A red, hide-like panel with a raised spine fills the long window in a toy spider's grey back, and it holds the infrared receiver, which must see out. Taking y tailward from the middle of the leg rows and z from the floor, the window runs from y 1 to 57 on the centre line, between 13 and 33 mm wide over most of its length. The shell round it is 1 mm thick, and up to 2 mm where its raised plates border the window, with its inside crown at z 38.5 (y 12), 40.5 (y 32) and 36 (y 52). The receiver, 5 × 6 × 2.4 mm with a 3 mm lens 3.9 mm high, looks straight up at y 11.5, its face at z 36; a fan motor's hooks reach z 36.3 at y 41. A child's hand may press with 50 N; 200,000 are made yearly.

Colour through and through, and a skin that hides scratches, suggest a moulding in red ABS, which also cements well to a shell of its own kind.

A flange 1 mm thick lies under the shell, with 0.1 mm for cement, and the sculpted part stands up through the window with 0.15 mm of gap all round. From y 3 to 7 and from y 16 to 39.5, in front of the receiver and behind it, the panel is hollowed under the spine, about 5 mm wide. Without that, the ridge would be about 3 mm thick there and sink; with it, it is about 2. The front hollow runs to a point, as the window does, and stays about 1.5 mm inside the window's edge; a square end would break through it. That leaves a solid tip 2 mm long. Each hollow ends 2.4 mm from the receiver's window, clear of the seat.

The receiver is glued under a flat seat at z 36. Its lens stands in a window of 3.4 × 4.2 mm that widens upward, for a broader view. A hand's push loads the cement round the flange, which is still to be tested.

The model, in build123d:

```python
"""Back panel."""

import math
from bisect import bisect
from functools import cache
from itertools import accumulate
from build123d import *

WALL = 1.0
DRAFT = 1.0
FOOT_Z = 11
ABDOMEN = [(-4, 17, 31.5, 2.3), (0, 27, 34.5, 2.3), (5, 33, 37.5, 2.3), (12, 37, 39.5, 2.2), (22, 39.5, 41, 2.1), (32, 40, 41.5, 2), (42, 37.5, 40.5, 1.9), (52, 32.5, 37, 1.9), (60, 26, 33, 1.9), (66, 18.5, 28, 1.9), (69.5, 9.5, 21.5, 2), (70.5, 4, 16, 2)]
RED_WINDOW = [(0, 1), (3.8, 4.5), (9.2, 8.3), (8.8, 17.3), (6.6, 17.8), (6.5, 20.8), (8.7, 23.7), (14.8, 29.5), (14.8, 35.5), (13, 36.8), (6.5, 32.6), (6.5, 38.4), (8.9, 41.6), (12.5, 44.4), (16.5, 46.7), (13, 52.5), (7, 56), (0, 57)]
PANEL_GAP = 0.1  # cement between the armour and the panels under it
PANEL = [(0, 0.5), (2, 0.5), (10.6, 7), (10.6, 21), (16.3, 28.5), (16.3, 42), (18.3, 46.7), (13.5, 53.8), (7, 57.5), (0, 58.5)]
SPINE_YS, PIT_PITCH = (6, 8.6, 14.5, 19, 24.5, 30.5, 36), 2.8  # joints between the segments of the spine
SPINE_ROOM = (2.6, 16, 39.5, -0.8)  # the hollow under it: half width, from, to, depth under the armour's skin
SPINE_FRONT_ROOM = [(0, 3), (2.6, 5.4), (2.6, 7)]  # the same in front of the receiver, pointed to stay inside the window's edge
EYELET_Y, EYELET = 11.5, (3.4, 4.2)  # window of the infrared receiver
RECEIVER = (5, 6, 2.4)
RECEIVER_SEAT = 36


def both(half):
    """The whole outline of which half is the left side."""
    return [*half, *((-x, y) for x, y in reversed(half) if x)]


def polar(r, degrees):
    return r * math.cos(math.radians(degrees)), r * math.sin(math.radians(degrees))


def outline(points):
    """A face in the XY plane that looks up."""
    turn = sum(a[0] * b[1] - a[1] * b[0] for a, b in zip(points, [*points[1:], points[0]]))
    return Face(Wire.make_polygon(points if turn > 0 else points[::-1]))


def inset(points, by):
    """The polygon with every side moved in by that much."""
    way = 1 if sum(a[0] * b[1] - a[1] * b[0] for a, b in zip(points, [*points[1:], points[0]])) > 0 else -1
    corners = []
    for a, b, c in zip([points[-1], *points], points, [*points[1:], points[0]]):
        m, n = (Vector(p[1] - q[1], q[0] - p[0]).normalized() * way for p, q in ((a, b), (b, c)))
        step = (m + n) * (by / (1 + m.dot(n)))
        corners.append((b[0] + step.X, b[1] + step.Y))
    return corners


def prism(points, z0=0, z1=60, draft=0):
    """An upright prism from z0 to z1, which narrows toward z1 by the draft."""
    far = inset(points, abs(z1 - z0) * math.tan(math.radians(draft)))
    if not draft:
        return Solid.extrude(Pos(0, 0, z0) * outline(points), (0, 0, z1 - z0))
    ring = [[(*p, z0) for p in points], [(*p, z1) for p in far]]
    walls = [Face(Wire.make_polygon([ring[0][k - 1], ring[0][k], ring[1][k], ring[1][k - 1]])) for k in range(len(points))]
    return Solid(Shell([*walls, *(Face(Wire.make_polygon(r)) for r in ring)]))


def slab(x0, x1, y0, y1, z0, z1, draft=0):
    return prism([(x0, y0), (x1, y0), (x1, y1), (x0, y1)], z0, z1, draft)


def between(rows, knots, at):
    """The row at a place on smooth curves that pass through the rows at their knots and never overshoot them."""
    k = min(max(bisect(knots, at) - 1, 0), len(rows) - 2)
    rate = lambda i: [(b - a) / (knots[i + 1] - knots[i]) for a, b in zip(rows[i], rows[i + 1])]
    slope = lambda i: [2 * p * q / (p + q) if p * q > 0 else 0 for p, q in zip(rate(max(i - 1, 0)), rate(min(i, len(rows) - 2)))]
    h = knots[k + 1] - knots[k]
    t = (at - knots[k]) / h
    return [(1 + 2 * t) * (1 - t) ** 2 * a + t * (1 - t) ** 2 * h * p + t * t * (3 - 2 * t) * b + t * t * (t - 1) * h * q for a, b, p, q in zip(rows[k], rows[k + 1], slope(k), slope(k + 1))]


def evenly(rows, step, sizes=3):
    """Rows at even steps, measured by their first sizes."""
    knots = [0, *accumulate(math.dist(a[:sizes], b[:sizes]) for a, b in zip(rows, rows[1:]))]
    count = max(round(knots[-1] / step), 4)
    return [between(rows, knots, knots[-1] * k / count) for k in range(count + 1)]


def arch(points):
    """A section: a spline through the points, closed by a line."""
    return Wire([Edge.make_spline([Vector(p) for p in points], parameters=list(range(len(points)))), Edge.make_line(points[-1], points[0])])


def hide(a, b):
    """The wrinkles of a hide, between -1 and 1."""
    return math.sin(a + 1.2 * math.sin(0.6 * b + 0.4 * a)) * math.sin(b + 1.3 * math.sin(0.7 * a))


def fade(value, start, end):
    """Rises smoothly from 0 at start to 1 at end."""
    t = min(max((value - start) / (end - start), 0), 1)
    return t * t * (3 - 2 * t)


def grown(rows, by, foot=FOOT_Z):
    """The rows of a dome that is larger all round by that much."""
    middle, half = (rows[0][0] + rows[-1][0]) / 2, (rows[-1][0] - rows[0][0]) / 2
    wide, high = max(r[1] for r in rows), max(r[2] for r in rows) - foot
    return [(y + by * (y - middle) / half, w + by * w / wide, top + by * (top - foot) / high, n) for y, w, top, n in rows]


@cache
def rows_of(rows, by):
    return evenly(grown(rows, by), 0.5)


def row_at(rows, y, by=0):
    fine = rows_of(tuple(rows), by)
    return between(fine, [r[0] for r in fine], min(max(y, fine[0][0]), fine[-1][0]))


def height(rows, x, y, by=0):
    """The height of a dome above a point."""
    _, w, top, n = row_at(rows, y, by)
    return FOOT_Z + (top - FOOT_Z) * max(1 - abs(x / w) ** n, 0) ** (1 / n)


def dome(rows, by=0, relief=None, step=4, count=20, foot=FOOT_Z):
    """A smooth solid along y through the rows; relief(x, y) lifts its skin."""
    sections = []
    for y, w, top, n in evenly(grown(rows, by, foot), step):
        turns = [k * math.pi / 400 for k in range(401)]
        fine = [(w * math.copysign(abs(math.cos(t)) ** (2 / n), math.cos(t)), foot + (top - foot) * abs(math.sin(t)) ** (2 / n)) for t in turns]
        run = [0, *accumulate(math.dist(a, b) for a, b in zip(fine, fine[1:]))]
        spots = [between(fine, run, run[-1] * k / count) for k in range(count + 1)]
        sections.append(arch([(x, y, z + (relief(x, y) if relief else 0)) for x, z in spots]))
    return Solid.make_loft(sections)


def patch(top, points, step, z0):
    """A prism from z0 up to a sculpted skin whose height is top(x, y)."""
    xs, ys = zip(*points)
    x0, x1, y0, y1 = min(xs) - 1, max(xs) + 1, min(ys) - 1, max(ys) + 1
    across, along = round((x1 - x0) / step), round((y1 - y0) / step)
    sections = []
    for y in (y0 + (y1 - y0) * k / along for k in range(along + 1)):
        skin = [Vector(x, y, top(x, y)) for x in (x0 + (x1 - x0) * k / across for k in range(across + 1))]
        sides = Wire.make_polygon([skin[-1], (x1, y, 0), (x0, y, 0), skin[0]], close=False)
        sections.append(Wire([Edge.make_spline(skin, parameters=list(range(across + 1))), *sides.edges()]))
    return Solid.make_loft(sections) & prism(points, z0)


def spine(x, y):
    """The relief of the back panel: a jointed spine between wrinkles, and staggered pits toward the tail."""
    joint = min(abs(y + 0.06 * x * x - at) for at in SPINE_YS)
    crest, tail = (1 - fade(abs(x), 1.8, 5)) * (1 - fade(y, 39, 43)), fade(y, 39, 43)
    wrinkles = 0.35 * hide(1.5 * abs(x), 1.6 * y - 0.5 * abs(x)) * (1 - crest)
    waves = sum(math.cos(2 * math.pi * (x * u + (y + 0.6 * math.cos(0.7 * x)) * v) / (PIT_PITCH * math.cos(math.pi / 6))) for u, v in (polar(1, turn) for turn in (30, 90, 150)))
    return 0.3 + (1 - tail) * wrinkles + tail * (0.25 - 0.6 * fade(waves, -0.5, 2.5)) + crest * (0.6 + fade(joint, 0, 1.2))


def spine_room(by=0):
    half, start, end, level = SPINE_ROOM
    return dome(ABDOMEN, level + by) & slab(-half - by, half + by, start - by, end + by, 30, 42, DRAFT)


under = -WALL - PANEL_GAP
with BuildPart() as panel:
    add(dome(ABDOMEN, under) & prism(both(PANEL), 20))
    add(patch(lambda x, y: height(ABDOMEN, x, y, -0.7) + spine(x, y), inset(both(RED_WINDOW), 0.15), 0.7, 21))
    add(dome(ABDOMEN, under - WALL), mode=Mode.SUBTRACT)
    add(dome(ABDOMEN, under - 0.7) & prism(inset(both(RED_WINDOW), 1.2), 20, 45, DRAFT), mode=Mode.SUBTRACT)
    add(spine_room(), mode=Mode.SUBTRACT)
    add(dome(ABDOMEN, SPINE_ROOM[-1]) & prism(both(SPINE_FRONT_ROOM), 30, 42, DRAFT), mode=Mode.SUBTRACT)
    w, long = RECEIVER[0] / 2 + 0.4, RECEIVER[1] / 2 + 0.4
    add(slab(-w, w, EYELET_Y - long, EYELET_Y + long, 39, RECEIVER_SEAT, 2) & dome(ABDOMEN, under - 0.3))  # seat of the receiver
    with BuildSketch(Plane.XY.offset(RECEIVER_SEAT)):
        with Locations((0, EYELET_Y)):
            RectangleRounded(*EYELET, 0.8)
    extrude(amount=7, taper=-2, mode=Mode.SUBTRACT)

result = panel.part
```
